Design the bar that finishes the top of a fixed clear shield on a wafer loader and hides the shield's upper edge. Datum is the front face of a 10 mm mounting frame, at its top edge and on the shield's centreline. The shield, 4 mm thick and 458 mm wide, lies on that face with its top edge 21 mm down. The frame has countersunk holes for M4 screws from behind, 9 mm down, at the centre and 180 mm to each side. Columns stand 463 mm apart, their caps reach in to 227 mm left and 229.5 mm right, and a moving bar passes 18 mm in front of the frame's face. Two screw ends travel with it, 189 mm to each side of the centre, and pass 15.5 mm in front of that face. A rubber strip 60 × 6 × 3 mm is stuck under the right-hand end. The bar carries only knocks; 300 are needed yearly.

The section is the same from end to end, so I extrude it in 6063 and saw it to 453 mm, which leaves 0.5 mm to the left column's cap and 3 mm to the right one's. Black anodising finishes it.

The upper part is 14 mm deep and lies flat on the frame. That leaves 4 mm to the moving bar and 1.5 mm to the screw ends that travel with it, so the bar must not grow deeper. Below it, a lip 12 mm high hangs in front of the shield and overlaps its top edge by 11 mm. The rebate behind the lip is 4.5 mm deep, so the 4 mm shield is covered but not pinched. The lip's underside is 7.5 mm deep, and 5.5 mm of it is flat between the rounded edges. The 6 mm rubber strip sticks on that width, which is enough. The lip's face is set back by 2 mm.

The three M4 threads are blind, 8 mm deep, with the core drilled to about 10 mm. Nearly 4 mm of metal stays in front, and no screw shows.

The part in CadQuery (millimetres):

```python
"""Header bar. X runs to the right, Y to the rear and Z up; the brief's datum lies at (0, 204, 1696)."""

import cadquery as cq

PITCH = {1.6: 0.35, 2: 0.4, 3: 0.5, 4: 0.7, 5: 0.8, 6: 1, 8: 1.25, 10: 1.5}
COLUMN_Y = (30, 204)
HEADER_HALF, HEADER_Y, HEADER_Z, HEADER_STEP = 226.5, 190, (1664, 1702), 1676
HEADER_SCREW_X, HEADER_SCREW_Z = (-180, 0, 180), 1687
UPPER_SHIELD_T = 4


def drill(y, points, d, depth):
    """Drills at (x, z) points, from the rear face at y towards the front."""
    return cq.Workplane("XZ", origin=(0, y, 0)).pushPoints(points).circle(d / 2).extrude(depth)


def tap(y, points, size, depth):
    """A blind thread, with its core drilled three pitches further."""
    core = drill(y, points, size - PITCH[size], depth + 3 * PITCH[size])
    return drill(y, points, size, depth).union(core)


HEADER_HOLES = [(x, HEADER_SCREW_Z) for x in HEADER_SCREW_X]


def make_header_bar():
    (low, high), back = HEADER_Z, COLUMN_Y[1]
    rebate = back - UPPER_SHIELD_T - 0.5
    bar = (
        cq.Workplane("YZ")
        .polyline([(HEADER_Y + 2, low), (rebate, low), (rebate, HEADER_STEP), (back, HEADER_STEP), (back, high), (HEADER_Y, high),
                   (HEADER_Y, HEADER_STEP), (HEADER_Y + 2, HEADER_STEP)])
        .close()
        .extrude(HEADER_HALF, both=True)
    )
    bar = bar.edges("|X").edges("not(<Z or >Z)").fillet(0.5)
    bar = bar.edges("|X").edges("<Z or >Z").fillet(1)
    return bar.cut(tap(back, HEADER_HOLES, 4, 8))


result = make_header_bar()
```
